Between a robot's tool flange and the 8 mm steel top of a gripper's hood we need a part that centres one on the other. The robot side is ISO 9409-1-125-6-M10: an 80 H7 recess 8 mm deep, six M10 threads on a 125 mm circle, and a 10 mm dowel hole on the same circle, 30° from the nearest thread; the flange is 168 mm across. The hood repeats the holes and has a 25 mm centre bore. One 10 mm pin, 30 mm long, sets the angle in all three. The joint carries 2.1 kN hanging, or about 700 N m when the load is held upright. The gripper's mass counts against the payload. 25 a year.

Two centrings on one axis call for a lathe: each pilot is turned together with the face beside it. The upper pilot is 79.94 mm and the lower 24.94 mm, 0.06 mm under their bores. Both are 6 mm high, so neither touches the bottom of the 8 mm recess nor comes through the 8 mm plate.

The body is 15 mm thick, which gives the pin 15 mm of reamed hole to be pressed into and leaves 15 mm for its two ends. It is 168 mm across at the robot, like the flange, and 180 mm at the hood, to spread the load on the thin plate. Six 11 mm holes pass the screws. The upright load puts 4 x 700 / (6 x 0.125) = 3.7 kN on the worst screw, little for an M10. The body itself is only squeezed, so anodised 6061 will do: about 1.0 kg, where steel would weigh 3.0 kg.

CAD program (build123d, mm):

```python
"""Flange adapter. The upper face mates with ISO 9409-1-125-6-M10."""

import math
from build123d import *

M10_CLEAR = 11
FLANGE_CIRCLE, FLANGE_SCREWS, FLANGE_PILOT, FLANGE_DOWEL = 125, 6, 80, 10  # ISO 9409-1-125-6-M10
FLANGE_HOLES = [(FLANGE_CIRCLE / 2 * math.cos(a), FLANGE_CIRCLE / 2 * math.sin(a)) for a in (math.tau * (k + 0.5) / FLANGE_SCREWS for k in range(FLANGE_SCREWS))]
ADAPTER_D, ADAPTER_RIM, ADAPTER_NECK, ADAPTER_H = 180, 8, 168, 15
HOOD_PILOT, PILOT_H, PILOT_PLAY = 25, 6, 0.06


def outline(points, plane=Plane.XY, radius=0):
    """A closed outline; a third number on a corner is its own radius."""
    with BuildSketch(plane) as sketch:
        with BuildLine():
            Polyline([p[:2] for p in points], close=True)
        make_face()
        for p in points:
            if r := p[2] if len(p) > 2 else radius:
                fillet(sketch.vertices().sort_by_distance((p[0], p[1], 0))[0], r)
    return sketch.sketch


def half_section(points):
    """Radius and height round the half section of a turned piece."""
    return outline(points, Plane.XZ)


def pilot(d, z, way):
    r = (d - PILOT_PLAY) / 2
    return [(r, z), (r, z + way * (PILOT_H - 1)), (r - 1, z + way * PILOT_H)]


ADAPTER_UNDER = [(ADAPTER_D / 2, 1), (ADAPTER_D / 2 - 1, 0), *pilot(HOOD_PILOT, 0, -1)]
ADAPTER_OVER = [(ADAPTER_D / 2, ADAPTER_RIM - 1), (ADAPTER_D / 2 - 1, ADAPTER_RIM), (ADAPTER_NECK / 2 + 2, ADAPTER_RIM), (ADAPTER_NECK / 2, ADAPTER_RIM + 2),
                (ADAPTER_NECK / 2, ADAPTER_H - 1), (ADAPTER_NECK / 2 - 1, ADAPTER_H), *pilot(FLANGE_PILOT, ADAPTER_H, 1)]

with BuildPart() as adapter:
    revolve(half_section([(0, -PILOT_H), *reversed(ADAPTER_UNDER), *ADAPTER_OVER, (0, ADAPTER_H + PILOT_H)]), Axis.Z)
    with Locations(*FLANGE_HOLES):
        Hole(M10_CLEAR / 2)
    with Locations((FLANGE_CIRCLE / 2, 0)):
        Hole(FLANGE_DOWEL / 2)

result = adapter.part
```
